The lid presses a wet blotting stack with its own weight and holds the upper electrode. 1,500 a year. Datum: the hinge pin line; x from the centre, y forward, z up.

It hangs on two 5 mm pins at x ±103, each with a 9 mm spacer ending at x ±100.5. The pins ride in upright slots in two steel brackets, and sink 1.5 mm below the datum when the lid is open. Each bracket's floor lies 10.5 mm below the datum and reaches 6 mm behind it. It must stop at 105° against the housing's rear wall, 13 mm behind and 12 to 16 mm below the pins.

A 1 mm electrode, 256 mm wide, y 34 to 321.5, takes five M4×10 screws at (±119, 64), (±119, 302), (0, 39); its upper face is at z 3.5. On it lie two 6×25 mm magnets, crosswise at (21.25, 316.4) and (−63.75, 316.4), and a wire terminal 11 mm high at (−62, 45).

Housing top: z 22. Keep a label left of x 32, beyond y 335, in view. Gas must escape. A hand may lean 100 N at y 405.

The leaning hand sizes the skin. It acts 83 mm beyond the electrode's front edge, on a tongue about 120 mm wide that I leave free of ribs as a grip. At 4.4 mm the bending stress is 21 MPa; at 3 mm it would be 46 MPa, too close to the yield of PC-ABS.

One injection moulding in PC-ABS V0 combines skin, ribs, bosses and lugs. A skirt and five lengthwise ribs, 1.9 mm thick at the tip, back the electrode so that it stays flat. Notches in the ribs and 3 mm slots in the skirt let gas out. Small pockets hold the magnets with 0.4 mm of play, and the electrode closes them.

Each lug ends in a heel, shaped to lie on the rear wall at 105° with the pins sunk. The lug's rear edge is steep, from 6.5 mm behind the pins at their own height to 6.7 mm at the heel, and clears the bracket's floor by about 0.5 mm. If it ran out to 8.4 mm, it would cut 0.35 mm into that floor, and the lid would stop on the brackets at about 103°. The heel's face is set back 0.24 mm from where pins at the datum would put it; without that it would meet the leaning wall about 1° early. After moulding, one jig serves for tapping the bosses 11 mm deep and reaming the lugs to 4.97 mm, so the pins press in and stay in line. The front is cut away beside the tongue to show the label.

CAD program (CadQuery, mm):

```python
"""Lid. Here y runs to the rear, and the hinge pins lie at y 206, z 54."""

from math import cos, hypot, radians, sin, sqrt, tan
import cadquery as cq

RIM_Z = 4
REAR_Y = 224.5
REAR_LEAN = 9
CROWN_R = 2100
CROWN_Y = 52
RIB_DRAFT = 0.5
BOARD_X = -21.25
REED_PITCH = 85
LID_Z, LID_EDGE_Z, LID_T, LID_DRAFT = 89.1, 73, 4.4, 2  # the plain tongue bears a leaning hand
LID_WAIST, LID_REAR, LID_CUT = (158.5, 15), 220, (41, -122)
LID_WAIST_R, LID_CUT_R, TONGUE_Y, TONGUE_R = 3000, 3000, -208, 950
HINGE_Y, HINGE_Z, OPEN = 206, 54, 105
PIN_D = 5
LUG_X, LUG_T, LUG_R, LUG_HOLE = 103, 3.6, 6.5, PIN_D - 0.03
PIN_SINK = 1.5  # the pins lie this much lower in their slots when the lid is open
HEEL_Z = (36, 42.2)  # where the heel of each lug lies on the base's rear wall when the lid is open; a lower top end would bring the lug nearer the bracket's floor
CATHODE_T = 1
CATHODE_FRONT, CATHODE = -115.5, (128, 161, 172)
RIB_T, LID_RIB_PITCH, VENT_W, FRONT_VENT_X = 1.9, 42.5, 3, -16
STANDOFF = (-62, 161)
MAGNET_D, MAGNET_LENGTH, MAGNET_PLAY = 6, 25, 0.4
TRAY_Y = 23
ANODE_Z = 53
NOTCH_PITCH = (238, 238)
M4_CORE = 3
M4_BOSS = 8
M4_DEPTH = 11
STACK = (70, 80, 3.5)
CATHODE_Z = ANODE_Z + STACK[2]
SKIRT_Z = CATHODE_Z + CATHODE_T
MAGNET_XS, MAGNET_Y = [BOARD_X + s * REED_PITCH / 2 for s in (-1, 1)], CATHODE_FRONT + RIB_T + (MAGNET_D + MAGNET_PLAY) / 2


def corners(pitch, y=0):
    return [(i * pitch[0] / 2, y + j * pitch[1] / 2) for j in (-1, 1) for i in (-1, 1)]


CATHODE_SCREWS = [*corners(NOTCH_PITCH, TRAY_Y), (0, CATHODE[2] - 5)]


def slope(angle):
    return tan(radians(angle))


def box_outline(x0, x1, y0, y1):
    x0, x1 = sorted((x0, x1))
    return [(x0, y0), (x1, y0), (x1, y1), (x0, y1)]


def gable_outline(front, sizes):
    """A rectangle whose rear edge rises to a shallow point."""
    half, corner, point = sizes
    return [(-half, front), (half, front), (half, corner), (0, point), (-half, corner)]


def drafted(outline, tip, root, draft=RIB_DRAFT, grow=0):
    """A prism that has this outline, grown by grow, at the height tip and widens toward root."""
    height = abs(root - tip)
    prism = (
        cq.Workplane("XY")
        .polyline(outline)
        .close()
        .offset2D(grow + height * slope(draft), "intersection")
        .extrude(height, taper=draft)
    )
    if tip < root:
        prism = prism.mirror("XY")
    return prism.translate((0, 0, root))


def peg(x, y, diameter, tip, root, draft=RIB_DRAFT):
    """A round boss or core pin that widens from tip to root."""
    height = abs(root - tip)
    return cq.Workplane(obj=cq.Solid.makeCone(
        diameter / 2, diameter / 2 + height * slope(draft), height,
        cq.Vector(x, y, tip), cq.Vector(0, 0, root - tip),
    ))


def dome(top):
    """All that lies under the crown whose highest point is at top."""
    return cq.Workplane("YZ", origin=(0, CROWN_Y, top - CROWN_R)).sphere(CROWN_R)


def crossing(p, p_radius, q, q_radius):
    """Where two circles about p and q cross, on the left as seen from p to q."""
    d = hypot(q[0] - p[0], q[1] - p[1])
    ux, uy = (q[0] - p[0]) / d, (q[1] - p[1]) / d
    along = (p_radius ** 2 - q_radius ** 2 + d ** 2) / (2 * d)
    aside = sqrt(p_radius ** 2 - along ** 2)
    return p[0] + along * ux - aside * uy, p[1] + along * uy + aside * ux


def lid_plan(z):
    """The lid's drafted edge at the height z: waisted sides, and a tongue beside the label."""
    inset = (z - LID_EDGE_Z) * slope(LID_DRAFT)
    waist_x, waist_y, waist_r = LID_WAIST[0] + LID_WAIST_R, LID_WAIST[1], LID_WAIST_R + inset
    cut_y, cut_r = LID_CUT[1] - LID_CUT_R, LID_CUT_R + inset
    tongue_y, tongue_r = TONGUE_Y + TONGUE_R, TONGUE_R - inset
    x, rear = LID_CUT[0] + inset, LID_REAR - inset

    tongue_left = (x, tongue_y - sqrt(tongue_r ** 2 - x ** 2))
    tongue_mid = (100, tongue_y - sqrt(tongue_r ** 2 - 100 ** 2))
    tongue_right = crossing((waist_x, waist_y), waist_r, (0, tongue_y), tongue_r)
    rear_x = waist_x - sqrt(waist_r ** 2 - (rear - waist_y) ** 2)
    cut_left = crossing((-waist_x, waist_y), waist_r, (0, cut_y), cut_r)
    cut_corner = (x, cut_y + sqrt(cut_r ** 2 - x ** 2))

    plan = (
        cq.Workplane("XY", origin=(0, 0, z))
        .moveTo(*tongue_left)
        .threePointArc(tongue_mid, tongue_right)
        .threePointArc((waist_x - waist_r, waist_y), (rear_x, rear))
        .lineTo(-rear_x, rear)
        .threePointArc((waist_r - waist_x, waist_y), cut_left)
        .threePointArc((0, cut_y + cut_r), cut_corner)
        .close()
        .val()
    )
    for radius, points in (
        (7 - inset, [tongue_left, tongue_right, cut_left]),
        (14 + inset, [cut_corner]),
        (18 - inset, [(rear_x, rear), (-rear_x, rear)]),
    ):
        vertices = [v for v in plan.Vertices() if any(hypot(v.X - px, v.Y - py) < 0.01 for px, py in points)]
        plan = plan.fillet2D(radius, vertices)
    return plan


def lid_plate():
    blank = cq.Solid.makeLoft([lid_plan(z) for z in (LID_Z - 28, LID_Z + 2)], True)
    return cq.Workplane(obj=blank).intersect(dome(LID_Z)).faces("%SPHERE").edges().fillet(1)


def lug(root):
    heel = []
    for z in HEEL_Z:
        dy, dz = REAR_Y - (z - RIM_Z) * slope(REAR_LEAN) - HINGE_Y, z - (HINGE_Z - PIN_SINK)
        c, s = cos(radians(OPEN)), sin(radians(OPEN))
        heel.append((HINGE_Y + dy * c - dz * s, HINGE_Z + dy * s + dz * c))
    eye = cq.Workplane("YZ").center(HINGE_Y, HINGE_Z).circle(LUG_R).extrude(LUG_T, both=True)
    return (
        cq.Workplane("YZ")
        .polyline([
            (HINGE_Y - LUG_R, HINGE_Z), (HINGE_Y + LUG_R, HINGE_Z), heel[1], heel[0],
            (heel[0][0] + 0.4, root), (HINGE_Y - LUG_R - 9, root),
        ])
        .close()
        .extrude(LUG_T, both=True)
        .union(eye)
        .intersect(drafted(box_outline(-LUG_T / 2, LUG_T / 2, HINGE_Y - 20, HINGE_Y + 20), HINGE_Z - LUG_R - 1, root))
    )


def lid_ribs():
    """Skirt, ribs, bosses, magnet pockets and lugs under the lid; they run up into its plate."""
    root = LID_Z + 1
    outline = gable_outline(CATHODE_FRONT, CATHODE)
    ribs = drafted(outline, SKIRT_Z, root).cut(
        drafted(outline, root, SKIRT_Z, grow=-RIB_T - (root - SKIRT_Z) * slope(RIB_DRAFT))
    )
    # Long ribs back the cathode; they are notched, and the cross ribs stop short of it, so that gas reaches the vents
    for k in range(-2, 3):
        x = k * LID_RIB_PITCH
        rear = CATHODE[2] - (CATHODE[2] - CATHODE[1]) * abs(x) / CATHODE[0]
        ribs = ribs.union(drafted(box_outline(x - RIB_T / 2, x + RIB_T / 2, CATHODE_FRONT + 1, rear - 1), SKIRT_Z, root))
    ribs = ribs.cut(drafted(box_outline(5 - CATHODE[0], CATHODE[0] - 5, TRAY_Y - VENT_W / 2, TRAY_Y + VENT_W / 2), SKIRT_Z + 6, SKIRT_Z))
    for k in range(4):
        y, half = TRAY_Y + (k / 3 - 0.5) * NOTCH_PITCH[1], CATHODE[0] + (-1 if k else 4)
        ribs = ribs.union(drafted(box_outline(-half, half, y - RIB_T / 2, y + RIB_T / 2), SKIRT_Z + 8, root))
    for s in (-1, 1):
        ribs = ribs.union(lug(root).translate((s * LUG_X, 0, 0)))
        ribs = ribs.cut(drafted(box_outline(s * (CATHODE[0] - 5), s * (CATHODE[0] + 2), TRAY_Y - VENT_W / 2, TRAY_Y + VENT_W / 2), SKIRT_Z + 18, SKIRT_Z))
    ribs = ribs.cut(drafted(box_outline(FRONT_VENT_X - VENT_W / 2, FRONT_VENT_X + VENT_W / 2, CATHODE_FRONT - 2, CATHODE_FRONT + 5), SKIRT_Z + 20, SKIRT_Z))
    ribs = ribs.cut(drafted(box_outline(STANDOFF[0] - 9, STANDOFF[0] + 9, 158, 172), SKIRT_Z + 14, SKIRT_Z))
    # The cathode shuts each magnet in, between the skirt, three walls and two short ribs
    half, rear = (MAGNET_LENGTH + MAGNET_PLAY + RIB_T) / 2, MAGNET_Y + (MAGNET_D + MAGNET_PLAY) / 2
    for magnet_x in MAGNET_XS:
        ribs = ribs.union(drafted(box_outline(magnet_x - half - RIB_T / 2, magnet_x + half + RIB_T / 2, rear, rear + RIB_T), SKIRT_Z, root))
        for k in (-3, -1, 1, 3):
            x, tip = magnet_x + k * half / 3, SKIRT_Z + (MAGNET_D + MAGNET_PLAY if abs(k) == 1 else 0)
            ribs = ribs.union(drafted(box_outline(x - RIB_T / 2, x + RIB_T / 2, CATHODE_FRONT + 1, rear + 1), tip, root))
    ribs = ribs.union(drafted(box_outline(-M4_BOSS / 2 + 0.5, M4_BOSS / 2 - 0.5, CATHODE_SCREWS[-1][1], CATHODE[2] - 1), SKIRT_Z, root))  # ties the rear boss to the skirt
    for x, y in CATHODE_SCREWS:
        ceiling = LID_Z - LID_T - (x ** 2 + (y - CROWN_Y) ** 2) / (2 * CROWN_R)
        ribs = ribs.union(peg(x, y, M4_BOSS, SKIRT_Z, root))
        ribs = ribs.cut(peg(x, y, M4_CORE - 0.3, ceiling - 0.2, SKIRT_Z))
    screws = cq.Workplane("XY", origin=(0, 0, SKIRT_Z)).pushPoints(CATHODE_SCREWS)
    ribs = ribs.cut(screws.circle(2).extrude(M4_DEPTH))
    screws = cq.Workplane("XY", origin=(0, 0, SKIRT_Z)).pushPoints(CATHODE_SCREWS)
    ribs = ribs.cut(screws.circle(3.3 / 2).extrude(M4_DEPTH + 3))
    pin = cq.Workplane("YZ").center(HINGE_Y, HINGE_Z).circle(LUG_HOLE / 2).extrude(3 * LUG_X / 2, both=True)
    return ribs.cut(pin).intersect(dome(LID_Z - LID_T / 2))


result = lid_plate().cut(dome(LID_Z - LID_T)).union(lid_ribs())
```
